This piece is the upper body of a round robot vacuum, between chassis and top cover. Coordinates in mm: floor under the robot's centre, x rearward, y right, z up.
- Chassis: six 2.6 mm screws from below at (−47,61.5),(−34.5,−61.5),(16,±151),(−139,±51), seats z58.
- Bumper: covers the front as far as x6 and moves 4 back; its top lip has an inner radius of 163.
- Tank: slides in from behind, |y| up to 132.6, z14…68.5. Its latch, 24 wide, rises to z73.4 at x152…157.5 and holds 10 N.
- Cover: seats at z74; 2.2 mm screws from below at (−80,±13),(−112,±84),(−16,±147),(62,±140),(128,±76), boss ends z72.5.
- Below: key board (−100,±28), z68.5; air duct (40,±47) and bin sensor (68,98), z66.5.
- Through the deck: key switches at (−110,0),(−101,±16); the key board's plug at (−111.5,24); leads at (−65,26).
- Ø5 contacts at (152.5,±52); receivers at (157,±22); switch at −59.4°, z28, its bezel 22×12.4, its body 19×10.3.
- Blower air must escape behind the bumper.
- Robot radius below 190; 100,000 a year.

Deck and skirt are one ABS moulding, so the latch, the tank's opening and the screw posts keep their places to each other.

The skirt is 2.2 mm thick and leans in by 2 degrees for the mould. Behind, it has a radius of 170.8 mm. In front it steps back and is cut away below z 62, which leaves the bumper its travel: what remains has a radius of 158 mm at z 62 and 157.5 mm at the top, and the bumper's lip, pushed back to 159 mm from the centre, stays 1.5 mm clear.

The deck is 2 mm thick with its top at z 72.5, where the cover's bosses land. The latch hooks behind the edge of a window in it: 10 N on 24 × 2 mm is only 0.2 MPa. Two rails under the deck end 0.3 mm above the tank and keep it from lifting.

Six posts reach down to z 58 to meet the chassis. The air leaves through slanted slots, 1.3 mm wide, in both rear flanks. They lie across the mould's pull, so two slides form them. The left one also forms the switch's window, 18.2 mm wide along x. At −59.4° the 19 mm body takes up 19 × sin 59.4° = 16.4 mm of that and the skirt's thickness 2.2 × cos 59.4° = 1.1 mm, so the switch passes with 0.7 mm to spare.

The part in build123d (millimetres):

```python
"""Frame."""

import math
from functools import cache
from build123d import *

DRAFT, FINE, WALL, THIN = 1, 0.6, 2, 1.6
SCREW, SMALL = 2.6, 2.2  # thread-forming screws
BOSS = {SCREW: 5.2, SMALL: 4.5}
PILOT = {SCREW: 2.05, SMALL: 1.75}
CLEAR = {SCREW: 2.9, SMALL: 2.5}
BODY_R, BROW_R, SKIRT_Z, BODY_DRAFT, FRAME_WALL = 170.8, 159.6, 15, 2, 2.2
SHOULDER = ((7, 159.4), (19, 169.7))
DECK_Z = 70.5
SEAM_Z = 74
FRAME_POSTS, POST_Z = [(-47, 61.5), (-34.5, -61.5), (16, 151), (16, -151), (-139, 51), (-139, -51)], 58
COVER_SCREWS = [(-80, 13), (-80, -13), (-112, 84), (-112, -84), (-16, 147), (-16, -147), (62, 140), (62, -140), (128, 76), (128, -76)]
GRILLE_FROM, GRILLE_LONG, GRILLE_Z, GRILLE_PITCH, GRILLE_SLOT = 79.3, 67, (22, 68.6), 4.7, 1.3
SWITCH_ANGLE, SWITCH_Z, SWITCH_SIZE = -59.4, 28, (22, 12.4)
RECEIVER_X, RECEIVER_Y = 157, 22  # set back behind slots in the rim, each sees 40 degrees to either side
KEY_BOARD_Z, KEY_SCREWS = 66.9, [(-100, 28), (-100, -28)]
DUCT_SCREWS = [(40, 47), (40, -47)]
BIN_SENSOR = (68, 98)
BAY_REAR = 75.1
TANK_Y = 132.6
TANK_Z = 14
TANK_TOP = 68.5
STUD_Y = 52
TOP_STUD_X = 152.5
LATCH_X = 159
LATCH_FRONT = 152.1
Y_WAY = Plane.XZ


def polar(r, angle, about=(0, 0)):
    return about[0] + r * math.cos(math.radians(angle)), about[1] + r * math.sin(math.radians(angle))


def bearing(a, b):
    return math.degrees(math.atan2(b[1] - a[1], b[0] - a[0]))


def lean(height, draft):
    return height * math.tan(math.radians(draft))


def closed(edges):
    face = Face(Wire(edges))
    return face if face.normal_at().Z > 0 else -face


def disc(d, at=(0, 0)):
    return closed([Edge.make_circle(d / 2, Plane((*at, 0)))])


def polygon(*corners):
    """Corners (x, y) or (x, y, radius)."""
    runs = []
    for k, corner in enumerate(corners):
        at, r = Vector(corner[:2]), sum(corner[2:])
        back, on = ((Vector(corners[j % len(corners)][:2]) - at).normalized() for j in (k - 1, k + 1))
        half = math.radians(back.get_angle(on)) / 2
        runs.append([at + back * r / math.tan(half), at + (back + on).normalized() * (r / math.sin(half) - r), at + on * r / math.tan(half)] if r else [at])
    arcs = [Edge.make_three_point_arc(*run) for run in runs if len(run) > 1]
    return closed(arcs + [Edge.make_line(a[-1], b[0]) for a, b in zip(runs, runs[1:] + runs[:1]) if (a[-1] - b[0]).length > 1e-6])


def rect(x0, x1, y0, y1, r=0):
    return polygon((x0, y0, r), (x1, y0, r), (x1, y1, r), (x0, y1, r))


def square(wide, high, r=0, at=(0, 0)):
    return rect(at[0] - wide / 2, at[0] + wide / 2, at[1] - high / 2, at[1] + high / 2, r)


def wrap(*circles):
    """A band drawn anticlockwise round circles (x, y, r); it passes a negative radius on the other side."""
    pairs = list(zip(circles, circles[1:] + circles[:1]))
    ways = [bearing(a, b) - math.degrees(math.acos((a[2] - b[2]) / math.dist(a[:2], b[:2]))) for a, b in pairs]
    edges = []
    for k, (a, b) in enumerate(pairs):
        turn = (ways[k] - ways[k - 1]) % 360 - 360 * (a[2] < 0)
        if a[2]:
            edges.append(Edge.make_three_point_arc(*(polar(a[2], ways[k - 1] + turn * t, a) for t in (0, 0.5, 1))))
        edges.append(Edge.make_line(polar(a[2], ways[k], a), polar(b[2], ways[k], b)))
    return closed(edges)


def slot(a, b, wide):
    return wrap((*a, wide / 2), (*b, wide / 2))


def inset(outline, by):
    return closed(outline.face().outer_wire().offset_2d(-by, kind=Kind.INTERSECTION).edges())


def rounded(outline, r, where):
    face = outline.face()
    return face.fillet_2d(r, [v for v in face.vertices() if where(v)])


def block(outline, z0, z1, draft=DRAFT, plane=Plane.XY):
    """The outline at z0, extruded to z1 and narrowing by the draft (widening, if that is negative)."""
    solid = Solid.extrude(Pos(Z=z0) * outline.face(), (0, 0, z1 - z0))
    if draft:
        sides = [face for face in solid.faces() if abs(face.normal_at().Z) < 0.5]
        solid = solid.draft(sides, Plane((0, 0, z0), z_dir=(0, 0, z1 - z0)), draft)
    return plane.location * solid


def blocks(outlines, *sizes):
    return [block(face, *sizes) for outline in (outlines if isinstance(outlines, list) else [outlines]) for face in outline.faces()]


def pocket(outlines, z0, z1, draft=DRAFT, plane=Plane.XY):
    cut(blocks(outlines, z0, z1, draft, plane))


def cut(solids):
    add(solids, mode=Mode.SUBTRACT)


def discs(d, points):
    return [disc(d, at) for at in points]


def posts(points, d, root, tip, plane=Plane.XY):
    """Drafted posts, d across at the tip."""
    return blocks(discs(d, points), tip, root, -FINE, plane)


def pilots(points, screw, mouth, floor, plane=Plane.XY):
    return blocks(discs(PILOT[screw], points), mouth, floor, FINE, plane)


def across(outline, y0, y1, draft=0):
    """An outline in x and z, extruded from y0 to y1."""
    return block(outline, -y0, -y1, draft, Y_WAY)


@cache
def body_plan():
    """The body's outline at its lower edge: round behind, set back under the bumper."""
    (x0, y0), (x1, y1) = SHOULDER
    tip = x0 - y0 * (x1 - x0) / (y1 - y0)
    behind = polygon((tip, 0), (2 * x1 - tip, -2 * y1), (400, -2 * y1), (400, 2 * y1), (2 * x1 - tip, 2 * y1))
    whole = Rot(Z=180) * disc(2 * BROW_R) + (disc(2 * BODY_R) & behind & rect(0, 200, -200, 200))
    return rounded(whole, 8, lambda v: 0 < v.X < 30)


def frame_blank():
    return block(body_plan(), SKIRT_Z, SEAM_Z, BODY_DRAFT)


def frame_room():
    return block(inset(body_plan(), FRAME_WALL - lean(5, BODY_DRAFT)), SKIRT_Z - 5, DECK_Z, BODY_DRAFT)


def grille_slots():
    """Slanted slots of the left grille, seen from the side: whole low in front, and breaking into ever shorter dashes toward the upper rear."""
    high, step = GRILLE_Z[1] - GRILLE_Z[0], GRILLE_SLOT + 1.1
    seen = lambda s, z: (BODY_R * math.cos(math.radians(GRILLE_FROM) - s / BODY_R), GRILLE_Z[0] + z)
    switch_s = math.radians(GRILLE_FROM + SWITCH_ANGLE) * BODY_R - SWITCH_SIZE[0] / 2 - 2.5
    slots = []
    for k in range(-9, 14):
        s0 = k * GRILLE_PITCH
        z, end = max(-s0, 0), min(high, GRILLE_LONG - s0)
        while end - z > 0.8:
            if s0 + max(z, 14.5) > switch_s and z < 14.5:
                if s0 + z < switch_s - 1.5:
                    slots.append(slot(seen(s0 + z, z), seen(switch_s, switch_s - s0), GRILLE_SLOT))
                z = 14.5
                continue
            reach = s0 + 2 * z
            run = min((52 + k % 3 * 5 - reach) / 2 if reach < 40 else max(9 - (reach - 40) / 7.5, 1.3), end - z)
            slots.append(slot(seen(s0 + z, z), seen(s0 + z + run, z + run), GRILLE_SLOT))
            z += run + step
    return slots


sides, top = (1, -1), DECK_Z + WALL
with BuildPart() as part:
    add(frame_blank())
    cut([frame_room(), block(inset(body_plan(), FRAME_WALL + lean(SEAM_Z - SKIRT_Z, BODY_DRAFT)), SEAM_Z, top)])
    # Open behind the bumper, and for the tank
    cut([across(polygon((-200, 0), (2.5, 0), (1, 62), (-200, 62)), -200, 200), block(rect(80, 200, -TANK_Y - 0.5, TANK_Y + 0.5), TANK_Z, TANK_TOP + 0.5, BODY_DRAFT)])
    # Bosses and rails under the deck
    add([*posts(FRAME_POSTS, 5.6, DECK_Z, POST_Z), *posts(KEY_SCREWS, BOSS[SMALL], DECK_Z, KEY_BOARD_Z + THIN), *posts([*DUCT_SCREWS, BIN_SENSOR], BOSS[SMALL], DECK_Z, 66.5),
         *posts(KEY_SCREWS, BOSS[SMALL], top, top + 1.5), *posts([(TOP_STUD_X, s * STUD_Y) for s in sides], 8, top, top + 1.5),
         *blocks([rect(BAY_REAR + 2, 104, s * 116 - 0.8, s * 116 + 0.8) for s in sides], DECK_Z, TANK_TOP + 0.3)])
    cut([*pilots(FRAME_POSTS, SCREW, POST_Z, POST_Z + 11), *pilots(KEY_SCREWS, SMALL, KEY_BOARD_Z + THIN, top + 1.5), *pilots([*DUCT_SCREWS, BIN_SENSOR], SMALL, 66.5, top),
         *blocks(discs(CLEAR[SMALL], COVER_SCREWS), DECK_Z, top, 0), *blocks(discs(4.8, COVER_SCREWS), DECK_Z, top - THIN, 0),
         *blocks(discs(5, [(TOP_STUD_X, s * STUD_Y) for s in sides]), DECK_Z, top + 1.5, 0)])
    # Windows for the keys, the latch and the leads, and seats of the rear docking receivers
    pocket([polygon((-130, 31, 3), (-130, 10, 3), (-121, 10), (-121, -23, 4), (-86, -23, 4), (-86, 23, 4), (-106, 23), (-106, 31, 3)), rect(LATCH_FRONT - 0.6, LATCH_X - 1.4, -13, 13), rect(-72, -58, 18, 34, 3)], DECK_Z, top, 0)
    pocket([rect(RECEIVER_X, 172, s * RECEIVER_Y - 5, s * RECEIVER_Y + 5) for s in sides], SEAM_Z, top - 0.8, 0)
    # Grilles, and the window of the power switch
    window = square(18.2, SWITCH_SIZE[1] - 2, 1.5, (polar(BODY_R - THIN, SWITCH_ANGLE)[0], SWITCH_Z))
    cut([across(window, -175, -135), *(across(outline, s * 175, s * 135) for outline in grille_slots() for s in sides)])

result = part.part
```
